Between the two end flanges of a drum motor's standing core, 196 mm apart, this casing holds the stator and acts as part of the beam that carries belt tension. Measured from its front end, a laminated steel stator 108.1 mm across and 120 mm long lies from 58 to 178 mm; each flange enters by a 107.98 mm spigot 3 mm long and has four 5.5 mm holes on a 117 mm circle, and both flanges carry rotor bearings, with an air gap of only 0.35 mm. The beam bends with 110 N m, the stator reacts with 13.5 N m at a direct start and may warm by more than 80 K, and a shell bored to 130 mm turns round it in oil; the drums sell 2,000 a year.

The air gap asks for stator and both flanges on one axis. I therefore bore and hone a single 108 mm diameter right through, and all three sit in it.

Extruded 6063 suits this, since one section serves the full length. The wall is 3.5, and four lobes take the M5 threads, 14 deep at each end. A plain tube thick enough for the screws would weigh about 1 kg more. The lobes reach 127 across and clear the shell by 1.5 mm.

Bending is no concern: 110 N m on the round wall alone gives about 3 MPa.

The casing is shrunk 0.1 tight onto the stator. Aluminium outgrows steel by that much at 0.1 / (108 × 11e-6) = 84 K, so a 4 mm pin hole through one lobe, at the middle of the stack, secures it when hot. The stator ends 18 mm short of the rear face, so its fit does not swell the seat of the rear spigot.

The model, in OpenSCAD:

```openscad
// Stator casing.

$fn = 192;

PITCH = [[3, 0.5], [4, 0.7], [5, 0.8]];  // ISO metric coarse
STATOR_PIN = [4, 16];  // ISO 8752: diameter, length
CORE_D = 126;
CORE_SCREW_R = 58.5;
FLANGE_T = 7;
SPIGOT_D = 108;
CORE_SCREWS = [for (a = [45:90:315]) [CORE_SCREW_R * cos(a), CORE_SCREW_R * sin(a), 0]];
GEARBOX_Z = 62;
GEARBOX_L = 84;
SHIELD_Z = GEARBOX_Z + GEARBOX_L;
CASING_Z = SHIELD_Z + FLANGE_T;
CASING_L = 196;
CASING_D = 115;
CASING_BORE = 106;
CASING_LOBE_D = 10;
CASING_TAP_L = 14;
FLANGE_Z = CASING_Z + CASING_L;
STACK_L = 120;
STACK_Z = FLANGE_Z - 18 - STACK_L;  // far enough in that its fit does not swell the rear register
eps = 0.01;

// Revolves a half section given as [diameter, z] corners.
module turned(corners) {
    rotate_extrude()
        polygon([for (c = corners) [c[0] / 2, c[1]]]);
}

// Through a lobe of the casing, which loses its grip when hot.
module stator_pin_place() {
    rotate([0, 0, 45])
        translate([CORE_D / 2, 0, STACK_L / 2])
            rotate([0, 90, 0])
                children();
}

// A blind thread under z = 0, drilled three pitches deeper.
module tapped_hole(size, depth) {
    pitch = lookup(size, PITCH);
    core = size - pitch;
    drilled = depth + 3 * pitch;
    turned([[0, eps], [size, eps], [size, -depth], [core, -depth], [core, -drilled], [0, -drilled - 0.18 * core]]);
}

// For the stator pin, through the casing into the yoke.
module pin_hole() {
    d = STATOR_PIN[0];
    length = STATOR_PIN[1];
    turned([[0, 1], [d, 1], [d, -length - 1], [0, -length - 1 - 0.3 * d]]);
}

module casing_section() {
    difference() {
        // fillets where the lobes meet the barrel
        offset(r = -3) offset(delta = 3) {
            circle(d = CASING_D);
            for (p = CORE_SCREWS)
                translate(p) circle(d = CASING_LOBE_D);
        }
        circle(d = CASING_BORE);
    }
}

module casing() {
    difference() {
        linear_extrude(CASING_L) casing_section();

        // registers for the spigots, with a lead-in at both ends
        turned([
            [0, -eps], [SPIGOT_D + 1, -eps], [SPIGOT_D + 1, 0], [SPIGOT_D, 0.5],
            [SPIGOT_D, CASING_L - 0.5], [SPIGOT_D + 1, CASING_L], [SPIGOT_D + 1, CASING_L + eps], [0, CASING_L + eps]
        ]);

        translate([0, 0, STACK_Z - CASING_Z])
            stator_pin_place() pin_hole();

        for (p = CORE_SCREWS) {
            translate(p)
                rotate([180, 0, 0]) tapped_hole(5, CASING_TAP_L);
            translate(p + [0, 0, CASING_L])
                tapped_hole(5, CASING_TAP_L);
        }
    }
}

casing();
```
